Please design a cover for the tie rod ends of a chemical pump. Acid fume surrounds the pump, and the steel nuts and disc springs should not stand bare in it. The cover comes off at the yearly service, with hand tools at most.

Measured outward from the end plate:

- The disc springs are 23 mm across. They stand in a 24.5 mm well and reach out to 3.9 mm.
- The M10 nut, 16 mm across flats, has its outer face at 12.3 mm.
- The M10 rod ends at 21 mm, and its thread is free beyond the nut.

The nut may move inward by about 0.5 mm as the joint settles and is tightened again. The cover must still sit firmly afterwards. At the two lower rods it passes through a 29 mm hole in the pump's foot. The room is at 50 °C at most. The yearly need is 1,600.

A plain round cap that screws onto the free rod thread needs no other fixing. I turn it from PP rod with stock drills and an M10 tap. PP stands the fume without a coat.

The cap is 28 mm across, which covers the 24.5 mm well and passes the foot's hole with 0.5 mm all round. Its 24 mm bore clears the springs by 0.5 mm and leaves a 2 mm wall.

The bore is 10.8 mm deep, and its floor seats on the nut. The rim then stands 1.5 mm off the plate. If the nut settles by 0.5 mm, the cap still tightens on the nut and not on the plate. The price is that some fume can enter by this gap.

Beyond the floor, 11.2 mm of thread takes the 8.7 mm of rod. The hole is blind, with about 2 mm of PP over the drill point, so the rod end stays covered.

The model, in CadQuery:

```python
"""Nut cap. z runs outward from its rim, which stands 1.5 mm off the end plate; PLATE_OUT is the plate's outer face, measured from the pump's middle."""

from math import radians, tan
import cadquery as cq

M10 = (10, 1.5)
POINT = 140
PLATE_OUT = 135
WELL_L = 7
WASHER_T = 2.5
TIE_NUT_H = 8.4
SPRING_T = 1.25
SPRING_PAIRS = 3
SPRING_CONE = 0.3
CAP_D, CAP_L, CAP_NOSE, CAP_TIP_D, CAP_GAP = 28, 28, 7, 18, 1.5
CAP_BORE, CAP_TAPPED, CAP_DRILLED = 24, 22, 24.5
STACK_FITTED = SPRING_PAIRS * (2 * SPRING_T + SPRING_CONE)
WELL_Z = PLATE_OUT - WELL_L
TIE_NUT_Z = WELL_Z + WASHER_T + STACK_FITTED
CAP_SEAT = TIE_NUT_Z + TIE_NUT_H - PLATE_OUT - CAP_GAP


def disc(d, z0, z1):
    return cq.Workplane("XY", origin=(0, 0, z0)).circle(d / 2).extrude(z1 - z0)


def turned(points):
    """A closed (radius, z) profile revolved about the z axis."""
    return cq.Workplane("XZ").polyline(points).close().revolve(360, (0, 0), (0, 1))


def point(d):
    return d / 2 / tan(radians(POINT / 2))


def drilled(d, depth):
    """A blind hole up from z = 0, with the drill's point."""
    return turned([(0, 0), (d / 2, 0), (d / 2, depth), (0, depth + point(d))])


def core(thread):
    """The tap drill of a metric thread."""
    return round(thread[0] - thread[1], 1)


cap = (
    turned([
        (0, 0),
        (CAP_D / 2, 0),
        (CAP_D / 2, CAP_L - CAP_NOSE),
        (CAP_TIP_D / 2, CAP_L),
        (0, CAP_L),
    ])
    .cut(disc(CAP_BORE, 0, CAP_SEAT))
    .cut(disc(M10[0], 0, CAP_TAPPED))
    .cut(drilled(core(M10), CAP_DRILLED))
)

result = cap
```
